Your part is the surface a rider stands on at the back of a cleaning machine. It folds up when nobody rides.

Measure from the pivot axis, on the centreline, with the platform down. Two steel side arms, 8 thick, have their outer faces at x = ±230. Their straight top edges lie 6 above the axis and run from 24 to 300 behind the pivot; your part is welded on these. Fixed plates of the machine stand at x = ±232.

A flat pedal is screwed on top, centred at x = -120, 190 behind the pivot. It has M4 threads 30 to each side, and its cable passes down through the middle in a grommet for a 12 mm hole. Folded up, the top face must stick to a 25 mm pot magnet centred 287 behind the pivot, x = 0. Measured on the platform, the magnet's face lies 11 above the axis. A rubber mat is glued on elsewhere.

The rider weighs 1000 N and may stand anywhere. Wet shoes, grit. 400 a year.

The magnet asks for magnetic steel and the arms for a weldable one, so this is laser-cut S235, powder-coated after welding.

The plate is 460 × 272 mm. It is flush with the arms' outer faces and starts 28 mm behind the pivot. It ends at 300 mm, so the magnet's full face, which reaches 299.5 mm, lands on steel.

Thickness comes from the span of 444 mm between the arms. With 1000 N in the middle, the moment is 111 N m. At 5 mm the full depth of a plain plate has a section modulus of 1133 mm³: 98 MPa and 3 mm of sag. With all the weight on the rear edge only about half the depth works, near 200 MPa. For a rider who stands still that is below the 235 MPa yield, but with little in hand. Stepping on can double it to near 400 MPa, and the edge then stays bent; the front edge is no stronger.

So a plain plate is too weak at its edges. This one has a 20 × 8 mm flat bar of the same steel on edge, welded underneath from arm to arm, along the rear edge and another along the front edge. With half the plate, each bar gives about 1340 mm³: 83 MPa standing, 166 MPa stepping on. The plate itself stays 5 mm thick, so that its top still meets the magnet 11 mm above the axis.

One 12 mm hole takes the cable's grommet, and two 4.5 mm holes take the pedal's screws from below.

CAD program (build123d, mm):

```python
"""Platform tread, folded down: y runs rearward from the pivot axis, and z = 0 is the plate's underside, 6 above that axis."""

import math
from build123d import *

SIDES = (1, -1)
CLEAR = {3: 3.4, 4: 4.5, 5: 5.5, 6: 6.6, 8: 9, 10: 11}  # clearance holes


def sin(degrees):
    return math.sin(math.radians(degrees))


def tan(degrees):
    return math.tan(math.radians(degrees))


def pairs(*spots):
    return [(s * x, *rest) for x, *rest in spots for s in SIDES]


def mirrored(*half):
    """A whole outline from its half at +x."""
    return [*half, *((-x, *rest) for x, *rest in reversed(half))]


WELL_X = 232
PLATFORM_L = 300
TREAD_T = 5
PLATFORM_X = WELL_X - 2
PLATE_T = 8  # the side arms
EDGE_BAR = (2 * (PLATFORM_X - PLATE_T), 8, 20)  # length from arm to arm, thickness and depth
PEDAL_AT = (-120, 190)
SMALL_WAY = 12


def outline(*corners):
    """A face through corners (x, y) or (x, y, radius)."""
    ends = []
    for before, here, after in zip(corners[-1:] + corners[:-1], corners, corners[1:] + corners[:1]):
        p = Vector(here[:2])
        if len(here) < 3 or not here[2]:
            ends.append((p, None, p))
            continue
        a, b = (Vector(before[:2]) - p).normalized(), (Vector(after[:2]) - p).normalized()
        half = a.get_angle(b) / 2
        ends.append((p + a * here[2] / tan(half), p + (a + b).normalized() * (here[2] / sin(half) - here[2]), p + b * here[2] / tan(half)))
    edges = []
    for (start, middle, end), following in zip(ends, ends[1:] + ends[:1]):
        if middle is not None:
            edges.append(Edge.make_three_point_arc(start, middle, end))
        if (following[0] - end).length > 1e-6:
            edges.append(Edge.make_line(end, following[0]))
    face = Face(Wire(edges))
    return face if face.normal_at().Z > 0 else -face


def holes(diameter, spots):
    with Locations(*spots):
        Circle(diameter / 2, mode=Mode.SUBTRACT)


def shifted(spots, by):
    return [(x + by[0], y + by[1]) for x, y in spots]


with BuildPart() as tread:
    with BuildSketch():
        add(outline(*mirrored((PLATFORM_X, 28, 3), (PLATFORM_X, PLATFORM_L, 3))))
        holes(SMALL_WAY, [PEDAL_AT])
        holes(CLEAR[4], shifted(pairs((30, 0)), PEDAL_AT))
    extrude(amount=TREAD_T)
    with Locations(*((0, y, 0) for y in (28 + EDGE_BAR[1] / 2, PLATFORM_L - EDGE_BAR[1] / 2))):  # stiffen the front and rear edges
        Box(*EDGE_BAR, align=(Align.CENTER, Align.CENTER, Align.MAX))

result = tread.part
```
